Three joints of a welding cell share one size of reducer, and each needs a piece that carries its servo motor on the same axis and closes the grease space. From the reducer's mounting face, a 208 mm pilot stands 12 mm towards the motor, and the motor must seat 47 mm behind that face. The reducer's flange is 244 mm across, with twelve M10 screws on a 226 mm circle. The motor has a flange 130 mm square, a 110 mm pilot and four M8 screws in the flange's corners, on a 145 mm circle; both pilots bring their own O-rings. At two joints the piece lies outermost under the reducer's screws. At the third it sits between the reducer and a casting with a 180 mm bore, and passes on 2,690 N m. Grease must be filled and vented from the motor side. Ninety a year.

Everything here is round and has to run true, so it is turned from a flame-cut S235 blank, then drilled. Both pilot seats share one axis.

The 208 mm seat is 13 mm deep, 1 mm more than the reducer's pilot, so the flat faces meet first. Behind it a 110 mm bore takes the motor, whose seat lies exactly 47 mm back.

The rim is 254 mm across and 22 mm thick. Counterbores 8 mm deep leave 14 mm under the screw heads. At the third joint each screw's share is 2,690 / 0.113 / 12 = 2.0 kN, which the clamped faces carry by friction.

The boss behind the rim is 179.84 mm across, so it slides into the casting's 180 mm bore. On the motor seat, two M10 x 1 grease ports lie opposite each other, 77 mm off the axis, and open inside the reducer's pilot. One fills while the other vents. The same piece then fits all three joints.

The model, in CadQuery:

```python
"""Motor flange."""

import cadquery as cq

PITCH = {3: 0.5, 4: 0.7, 5: 0.8, 6: 1, 8: 1.25, 10: 1.5, 12: 1.75, 16: 2, 20: 2.5}
CLEAR = {3: 3.4, 4: 4.5, 5: 5.5, 6: 6.6, 8: 9, 10: 11, 12: 13.5, 16: 17.5, 20: 22}
HEAD = {3: 5.5, 4: 7, 5: 8.5, 6: 10, 8: 13, 10: 16, 12: 18, 16: 24}
WIDE_PLAY = 0.16
GREASE_PLUG = (10, 8)  # DIN 906 M10 x 1
LEAD = 0.5  # lead-in chamfer of seats and spigots

RV110E = dict(pilot=208, back=12, circle=226, screw=10, bolts=(12, 15), seat=47)
SERVO_1800 = dict(pilot=110, circle=145, screw=8)

MOTOR_FLANGE = (254, 22, 180, 8)


def clear(points, screw, sink):
    """Clearance holes, counterbored by sink."""
    return points.cboreHole(CLEAR[screw], HEAD[screw] + 1.5, sink)


def tap(points, screw, depth):
    """Blind tapped holes, drilled three pitches deeper."""
    drill = round(screw - PITCH[screw] + 0.01, 1)
    return points.cboreHole(drill, screw, depth, depth + 3 * PITCH[screw])


def grease_ports(points):
    """One to fill and one to vent."""
    return points.cboreHole(GREASE_PLUG[0] - 1, GREASE_PLUG[0], GREASE_PLUG[1] + 2)


size = MOTOR_FLANGE
reducer = RV110E
servo = SERVO_1800

outside, rim, spigot, floor = size[0] / 2, -size[1], (size[2] - WIDE_PLAY) / 2, -reducer["back"] - 1
pilot, bore, seat = reducer["pilot"] / 2, servo["pilot"] / 2, -reducer["seat"]

flange = (
    cq.Workplane("XZ")
    .polyline([
        (pilot, -LEAD),
        (pilot + LEAD, 0),
        (outside - LEAD, 0),
        (outside, -LEAD),
        (outside, rim + LEAD),
        (outside - LEAD, rim),
        (spigot, rim),
        (spigot, seat + LEAD),
        (spigot - LEAD, seat),
        (bore + LEAD, seat),
        (bore, seat + LEAD),
        (bore, floor),
        (pilot, floor),
    ])
    .close()
    .revolve(360, (0, 0, 0), (0, 1, 0))
)

count, first = reducer["bolts"]
case_bolts = flange.faces("<Z").workplane(offset=seat - rim).polarArray(reducer["circle"] / 2, first, 360, count)
flange = clear(case_bolts, reducer["screw"], size[3])

motor_bolts = flange.faces("<Z").workplane().polarArray(servo["circle"] / 2, 45, 360, 4)
flange = tap(motor_bolts, servo["screw"], 15)

port = size[2] / 2 - 13
flange_ports = flange.faces("<Z").workplane().pushPoints([(0, -port), (0, port)])
flange = grease_ports(flange_ports)

result = flange
```
